In the corner of a cold plate's coolant pocket, flow arriving along +x has to be led away along -y. Design the fins that do this in the last 55 mm of the corner.

Set the datum at the meeting point of the two outer walls, x = 0 and y = 0; the pocket lies on the negative side of both, and the corner between them has a radius of 8.25 mm. The arriving fins end on a line from (-19.0, -55.5) to (-6.5, 0). The fins that carry the coolant onward begin at y = -56. The pocket is 4 mm deep under a clear window, with a heated aluminium floor to which the fins are brazed.

About 0.6 l/min of glycol mix passes, at no more than 60 °C. Our fin press accepts only blanks folded close to the finished outline. Thirty are needed a year.

Since the coolant must leave along -y, the fin walls run that way, and the flow enters through the slanted side.

The mat is folded from 0.2 mm 3003 aluminium, which brazes to the floor. Walls are 2.5 mm apart, and every 2.5 mm strip is set half a pitch aside. At 3.8 mm high it stays 0.2 below the window.

I count walls from the outer side, 0.5 mm off the wall. Seven give 15.2 mm. An eighth would survive the mitre only in the first two strips, as stubs about 2 and 2.5 mm long, and would make the blank wider for the press. Leaving it out opens a small wedge without fins, up to 3.3 mm wide, at the lower inner corner.

Twenty-two strips make 55 mm. The blank is filled with soluble wax and milled: a mitre on the inner side, half a millimetre from the arriving fins, and a 7.75 radius that follows the pocket's corner at the same distance.

The part in CadQuery (millimetres):

```python
"""Turning tip mat.

The origin lies on the pocket floor, at x = -15.6, y = -55.5 from the brief's datum; the axes run the same way.
The trim is worked out from the middle of the plate's bolt grid, at x = -177, y = -122, and then moved.
"""

import cadquery as cq

PITCH_X, PITCH_Y = 25, 26.5
RIM_X, RIM_Y = 7.5 * PITCH_X, 5 * PITCH_Y
BEND_R = 0.75 * PITCH_X  # of the bolt line, at the plate's corners
ARM_Y = 0.5 * PITCH_Y
LAND = 10.5  # from a bolt line to the coolant
OPEN_X, OPEN_Y = RIM_X - LAND, RIM_Y - LAND
POCKET_R = BEND_R - LAND
POCKET_DEPTH = 4
FIN_PITCH, STRIP_L = 2.5, 2.5
FIN_T, FIN_H = 0.2, POCKET_DEPTH - 0.2
MAT_GAP = 0.5  # to the walls and between mats
MITRE_TIP = 6  # from the pocket's side wall to the mitres, at the corners
TURNING_MAT, TURNING_TIP_MAT = (12, 75), (7, 22)


def mat_width(mat):
    return (mat[0] - 1) * FIN_PITCH


def mat_length(mat):
    return mat[1] * STRIP_L


TURN_X = OPEN_X - MAT_GAP - FIN_T - mat_width(TURNING_MAT)
TURN_WALL, TURN_SEAM = OPEN_X - MAT_GAP - FIN_T / 2, MAT_GAP - OPEN_Y + mat_length(TURNING_MAT)
TURNING_TIP_AT = (TURN_WALL - mat_width(TURNING_TIP_MAT), TURN_SEAM + MAT_GAP)


def fin_strip(walls, shift):
    """One row of folds, across x."""
    strip = (
        cq.Workplane("XZ")
        .pushPoints([(shift + i * FIN_PITCH, FIN_H / 2) for i in range(walls)])
        .rect(FIN_T, FIN_H)
        .extrude(-STRIP_L)
        .pushPoints([(shift + (i + 0.5) * FIN_PITCH, FIN_T / 2 if i % 2 else FIN_H - FIN_T / 2)
                     for i in range(-1, walls)])
        .rect(FIN_PITCH + FIN_T, FIN_T)
        .extrude(-STRIP_L)
    )
    envelope = (
        cq.Workplane("XY")
        .box((walls - 1) * FIN_PITCH + FIN_T, STRIP_L, FIN_H, centered=False)
        .translate((-FIN_T / 2, 0, 0))
    )
    return strip.intersect(envelope)


def fin_mat(walls, strips):
    """Channels along y; every second row stands half a pitch aside."""
    folds = fin_strip(walls, 0), fin_strip(walls, FIN_PITCH / 2)
    mat = folds[0]
    for j in range(1, strips):
        mat = mat.union(folds[j % 2].translate((0, j * STRIP_L, 0)))
    return mat


def turning_zone():
    """Where the fins run along y; it narrows to MITRE_TIP at the pocket's two right-hand corners."""
    tip = OPEN_X - MITRE_TIP
    return (
        cq.Workplane("XY")
        .polyline([(TURN_X, ARM_Y + LAND), (TURN_X, ARM_Y - LAND), (tip, -OPEN_Y), (OPEN_X, -OPEN_Y),
                   (OPEN_X, OPEN_Y), (tip, OPEN_Y)])
        .close()
        .extrude(2 * FIN_H, both=True)
    )


def turning_trim(place):
    opening = (
        cq.Workplane("XY")
        .rect(2 * (OPEN_X - MAT_GAP), 2 * (OPEN_Y - MAT_GAP))
        .extrude(2 * FIN_H, both=True)
        .edges("|Z")
        .fillet(POCKET_R - MAT_GAP)
    )
    return opening.intersect(turning_zone()).translate((-place[0], -place[1], 0))


mat = fin_mat(*TURNING_TIP_MAT).intersect(turning_trim(TURNING_TIP_AT))

result = mat.solids().sort(lambda s: s.Volume())[-1]
```
